A foam-filled tyre can't be levered over a fixed rim, so the cart's drive wheel is open on its inner side. This part closes it and clamps the tyre's inner bead.

Measure from the wheel's axis and from the end face of its barrel. The bead seat is 152 mm in diameter and ends at that face. The fixed flange on the far side is 170 mm across. The free bead stands 1 mm past the face and must be pressed flush. The face has five M5 threads, 12 mm deep, equally spaced on a 136 mm circle.

On the gearbox side fixed bosses within 59 mm of the axis reach to 6 mm from the face or into the barrel, and the gearbox lid to 11 mm elsewhere. In a corner the tyre pushes sideways with about 190 N. The wheel sees wet floors. 400 a year; tyres are changed in the field with a hex key.

A flat ring does the whole job, so I laser cut it from 2 mm S235 and plate it with zinc against wet floors. No bend or machining is needed.

The outside is 170 mm, like the fixed flange, so it backs the bead by 9 mm beyond its seat. Drawn down on the barrel's face, it presses the bead in by the 1 mm that it stands proud.

Five 5.5 mm holes on the 136 mm circle let M5 screws through. The bore of 120 mm leaves 5 mm of metal inside the holes, and the ring stays outside the gearbox's boss.

With button heads 3 mm high, ring and screws stand 5 mm off the barrel, which leaves 6 mm to the lid. The edges are tumbled, because the ring touches rubber and is handled when a tyre is changed.

The part in CadQuery (millimetres):

```python
"""Rim ring."""

import cadquery as cq

CLEAR = {3: 3.4, 4: 4.5, 5: 5.5, 6: 6.6, 8: 9}  # clearance holes
RIM_R = 85
SCALLOPS = 5
RIM_PCD = 136
RIM_RING_T = 2
RIM_RING_BORE = 120

# clamps the tyre's inner bead
ring = (
    cq.Workplane("XY")
    .circle(RIM_R)
    .circle(RIM_RING_BORE / 2)
    .polarArray(RIM_PCD / 2, 0, 360, SCALLOPS)
    .circle(CLEAR[5] / 2)
    .extrude(RIM_RING_T)
)

result = ring
```
